- Joins a drone's folding leg to its pivot shaft and to the link that swings it.
- Datum: the shaft's axis, and the face of the plain bush in which the shaft turns. Distances run inward from that face.
- Shaft: 12 mm tube, held against turning by a 4 × 18 mm spring pin.
- Leg: a 12 mm tube square to the shaft, its axis 9 mm from the bush. Its end stops 10 mm from the shaft's axis.
- Link: its pin is 16.8 mm from the shaft's axis, 80° clockwise from the leg tube, seen from the bush. The link lies 14.1 to 18.1 mm from the bush; its eye is 9 mm across. The pin is a shoulder screw: its shoulder is 5 mm across and 6 mm long, its M4 thread 8 mm long.
- A hard landing puts 24 N m on the leg and 1.7 kN on the link.
- Outdoor use; 100 a year.

With 1.7 kN on a short lever I make horn and leg socket in one piece, milled from 7075 bar. Two pieces would need a second pin hole through the shaft.

The hub is 18 mm across and 28 mm long, and ends 0.2 mm from the bush. It so supports the shaft right up to its bearing. The 18 mm also suits the pin's length and leaves 3.3 mm to the link's eye.

The arm is 10 mm thick and lies on the far side of the link. It tapers from the hub to a 9 mm round end. Where it leaves the hub it is 13.7 mm wide: 1,700 N × 7.8 mm on 312 mm³ gives 42.5 MPa in bending. The link pushes 7 mm to one side of the arm's middle, and with that twist the stress stays under 100 MPa. The link's screw has a 5 mm counterbore, 1.8 mm deep, so that its shoulder takes the side load rather than the thread.

The leg's socket is 18 mm deep, bored 12.1 mm to leave room for adhesive.

The model, in FreeCAD:

```python
"""Leg horn. One piece with the lug that holds the leg tube. The long hub takes the link's force up to the bush, and the shaft has no hole where it bends most.

The shaft's axis is z. z = 0 is the arm's far face, 28.2 from the bush's face, and z runs toward the bush.
"""

import math
import FreeCAD as App
import Part
from FreeCAD import Vector

GEAR_Y = 107
LEG_BORE = 12.1
BUSH_FLANGE_T = 1
KNEE_Y = 97
RISER_ANGLE = 60
RISER_FROM = 10
LUG_D = 18
LUG_SOCKET = 28
LUG_SOCKET_W = 15
PIN_D = 4
LUG_TO = GEAR_Y - BUSH_FLANGE_T - 0.2
HORN_R = 16.8
HORN_ANGLE = 140
CRANK_T = 10
LINK_EYE = 9
LINK_PIN_D = 5
SHOULDER_SUNK = 1.8
CRANK_FACE = 87.8


def polar(radius, angle):
    return radius * math.cos(math.radians(angle)), radius * math.sin(math.radians(angle))


def add_pin_seat(shape, at):
    """M4 for a shoulder screw, whose shoulder stands in a counterbore."""
    hole = Part.makeCylinder(2, CRANK_T, Vector(*at, 0))
    seat = Part.makeCylinder(LINK_PIN_D / 2, SHOULDER_SUNK, Vector(*at, CRANK_T - SHOULDER_SUNK))
    return shape.cut(hole).cut(seat)


def pivot_lug(thickness):
    """The shaft's bore runs along z, the leg tube's socket along x, and the spring pin's hole along y."""
    height = KNEE_Y + thickness - LUG_TO
    outline = Part.makePolygon([
        Vector(0, -LUG_D / 2, 0),
        Vector(LUG_SOCKET, -LUG_SOCKET_W / 2, 0),
        Vector(LUG_SOCKET, LUG_SOCKET_W / 2, 0),
        Vector(0, LUG_D / 2, 0),
        Vector(0, -LUG_D / 2, 0),
    ])
    arm = Part.Face(outline).extrude(Vector(0, 0, thickness))
    corners = [e for e in arm.Edges
               if all(abs(v.X - LUG_SOCKET) < 1e-6 for v in e.Vertexes)
               and abs(e.BoundBox.ZLength - thickness) < 1e-3]
    arm = arm.makeFillet(1, corners)
    body = Part.makeCylinder(LUG_D / 2, thickness).fuse(arm).removeSplitter()

    # The bore goes on through the crank below the lug
    bore = Part.makeCylinder(LEG_BORE / 2, CRANK_T + thickness, Vector(0, 0, -CRANK_T))
    socket = Part.makeCylinder(LEG_BORE / 2, LUG_SOCKET - RISER_FROM, Vector(RISER_FROM, 0, height), Vector(1, 0, 0))
    pin = Part.makeCylinder(PIN_D / 2, 2 * LUG_D, Vector(0, -LUG_D, height), Vector(0, 1, 0))
    return body, [bore, socket, pin]


lug, lug_holes = pivot_lug(LUG_TO - CRANK_FACE)

lean = math.degrees(math.acos((LUG_D - LINK_EYE) / 2 / HORN_R))
hub = Vector(*polar(LUG_D / 2, lean), 0)
tip = Vector(HORN_R, 0, 0) + Vector(*polar(LINK_EYE / 2, lean), 0)
hub_low = Vector(hub.x, -hub.y, 0)
tip_low = Vector(tip.x, -tip.y, 0)
profile = Part.Wire([
    Part.LineSegment(hub, tip).toShape(),
    Part.Arc(tip, Vector(HORN_R + LINK_EYE / 2, 0, 0), tip_low).toShape(),
    Part.LineSegment(tip_low, hub_low).toShape(),
    Part.Arc(hub_low, Vector(-LUG_D / 2, 0, 0), hub).toShape(),
])
crank = Part.Face(profile).extrude(Vector(0, 0, CRANK_T))
crank.rotate(Vector(0, 0, 0), Vector(0, 0, 1), RISER_ANGLE - HORN_ANGLE)
crank = add_pin_seat(crank, polar(HORN_R, RISER_ANGLE - HORN_ANGLE))

horn = crank.fuse(lug.translated(Vector(0, 0, CRANK_T))).removeSplitter()
for hole in lug_holes:
    horn = horn.cut(hole.translated(Vector(0, 0, CRANK_T)))

result = horn
Part.show(result)
```
